Where an aileron is cut out of a drone's wing, the wing's rear is open. This piece closes it between the aileron's inner and middle hinge ribs and holds the two skins apart.

- Datum: the hinge line. The ribs' facing surfaces are 324.5 mm apart.
- The skins' inner faces are 27.4 mm apart at the inner rib and 23.7 mm at the middle one, and nearly straight between.
- A foam core ends 17.7 mm ahead of the hinge line. The aileron's round nose reaches 12.7 mm ahead of it, or 13.7 mm with the aileron fully up, and must turn freely.
- The skins end 9 mm ahead of the hinge line and must not flutter or gape.
- Air load on the whole aileron is about 57 N and goes into the hinge ribs.
- Damp and sun, up to 45 °C.
- The same piece serves both wings: two to an aircraft, 120 a year.

Only 4 mm lies between the foam and the nose of a raised aileron, and part of that must stay open. A flat strip of 3 mm birch plywood fits, with about 1.8 mm left to the nose at the tighter inner end, and 0.8 mm when the aileron is fully up.

The strip is laser-cut as a plain tapered outline, 324.1 mm long. Its height falls from 27.0 to 23.3 mm, the skins' spacing less 0.2 mm of glue at each edge. Its edges tie the two skins together, and its ends are bonded to the ribs. At the full 324.5 mm between the ribs it would leave no room for glue or for the cut's tolerance, so it stops 0.2 mm short of each.

The skins overhang its rear face by only 5.5 mm, so their free edges stay stiff. Damp reaches that face through the aileron's gap, and bare birch would soak it up: the plywood is of a weatherproof grade, glued to EN 314-2 class 3, and the face is varnished once the strip is bonded in, before the aileron is hung. The varnish is about 0.1 mm thick, which leaves 0.7 mm to the nose of a fully raised aileron. The outline has no hand: turned about, the strip fits the other wing.

The part in CadQuery (millimetres):

```python
"""Inner aileron spar.

x runs out along the left wing from the aircraft's middle, y aft and z up from the floor.
The hinge line is at z = 411; y = 0 is the middle of the strip's thickness, 16 mm ahead of the hinge line.
Weatherproof birch plywood; the face toward the aileron is varnished once the strip is bonded in.
"""

import math
import cadquery as cq

BOND = 0.2  # glue line against a shell or a rib
CHORD_Z = 408  # the wing's chord plane
ROOT_X = 250  # where the wings plug on
PLY_THIN = 3
SKIN = 0.9
TIP_X = 1715  # where the skins end
WING_ROOT = (15, 400, 43, 11)  # leading edge, chord, height above and depth below the chord plane
WING_TIP = (75, 272, 20, 18)
TRAILING = 0.6  # half the thickness of a trailing edge
AILERON_X = (950, 1275, 1600)  # inner end, middle hinge, outer end
END_GAP = 1  # beside a control surface
AILERON_SPAR_Y = 272
RIB_X = {"inner hinge": AILERON_X[0] - END_GAP - PLY_THIN / 2, "middle hinge": AILERON_X[1]}


def foil_at(u, chord, height, side):
    """A point (y, z) of the upper (1) or lower (-1) surface at the share u of the chord. The lower one is fullest further forward."""
    v = u if side > 0 else u ** 0.8
    full = 10 * (0.2969 * math.sqrt(v) - 0.126 * v - 0.3516 * v ** 2 + 0.2843 * v ** 3 - 0.1036 * v ** 4)  # NACA four-digit thickness
    return u * chord, side * (height * full + TRAILING * u)


def wing_row(x):
    share = (x - ROOT_X) / (TIP_X - ROOT_X)
    return (x, *(a + (b - a) * share for a, b in zip(WING_ROOT, WING_TIP)))


def wing_z(x, y, side):
    """Height of the wing's outer surface."""
    _, lead, chord, above, below = wing_row(x)
    return CHORD_Z + foil_at((y - lead) / chord, chord, above if side > 0 else below, side)[1]


inner = "inner hinge"
outer = "middle hinge"

ends, y = (RIB_X[inner] + PLY_THIN / 2 + BOND, RIB_X[outer] - PLY_THIN / 2 - BOND), AILERON_SPAR_Y + PLY_THIN / 2
strip = (
    cq.Workplane("XZ")
    .polyline([(x, wing_z(x, y, side) - side * (SKIN + BOND)) for side in (-1, 1) for x in ends[::-side]])
    .close()
    .extrude(PLY_THIN / 2, both=True)
)

result = strip
```
